In a small vacuum pump, each rubber flap valve needs something to hold its fixed end and to limit how far it opens. Measure along the flap from the centre of its M3 screw.

- Flap: 12 mm wide, 1.2 mm thick, reaching 19 mm forward, with a 6 mm hole round the screw.
- A ring 6 mm across and 1.0 mm high stands in that hole; the part seats on it.
- Port under the flap: 5 mm diameter, centred 13.5 mm forward.
- Pocket: 13.2 mm wide, from 6.5 mm behind to 19.5 mm in front of the screw. It is 3.6 mm deep from the flap's seat, and nothing may project, since a moving plate passes just above.
- The open flap must not throttle the port.
- 1,400 strokes a minute in water and ethanol vapour.
- Two per pump, 20,000 a year.

A strip of stainless steel can do both jobs: a flat foot clamps the flap and a bent end stops it. I stamp it from 0.76 mm type 304 and tumble it, since a burr would cut the rubber.

The foot is 9 mm long with a 3.2 mm hole. Seated on the ring, it squeezes the flap from 1.2 to 1.0 mm, about 17%, however tight the screw is.

The flap bends at the foot's edge, 4.5 mm forward. A stop at 10° rises 9 × tan 10° = 1.6 mm over the port's centre, and the flap, 0.2 mm thicker there than under the foot, lifts 1.4 mm. The gap round the port is then π × 5 × 1.4 = 22 mm², against 19.6 mm² for the port itself. At 7° it would be only 14 mm² and would throttle.

The bent end is 9.5 mm long, so its tip comes 3.40 mm above the seat, inside the 3.6 mm pocket by 0.2 mm. An end of 10.5 mm would clear by only 0.03 mm. That is too little for a stamped bend: at 10.5° its tip would stand at 3.66 mm and project, where the shorter one comes to 3.48 mm. The shorter end still reaches past the port's centre, so it stops the flap at the lift worked out above. The width of 12 mm matches the flap and leaves 0.6 mm on each side.

The model, in build123d:

```python
"""Valve keeper. Its free end is bent up as the flap's backstop."""

from build123d import *

FLAP = (12, 25)
FLAP_LIFT = 10
KEEPER_L = 9
KEEPER_T = 0.76
BACKSTOP_L = 9.5
CUT = Mode.SUBTRACT


def keeper_blank():
    with BuildPart() as blank:
        with BuildSketch():
            with Locations((0, BACKSTOP_L / 2)):
                RectangleRounded(FLAP[0], KEEPER_L + BACKSTOP_L, 3)
            Circle(1.6, mode=CUT)
        extrude(amount=KEEPER_T)
    return blank.part


foot, backstop = (keeper_blank().split(Plane.XZ.offset(-KEEPER_L / 2), keep) for keep in (Keep.TOP, Keep.BOTTOM))
with BuildPart() as keeper:
    add(foot)
    add(backstop.rotate(Axis((0, KEEPER_L / 2, 0), (1, 0, 0)), FLAP_LIFT))

result = keeper.part
```
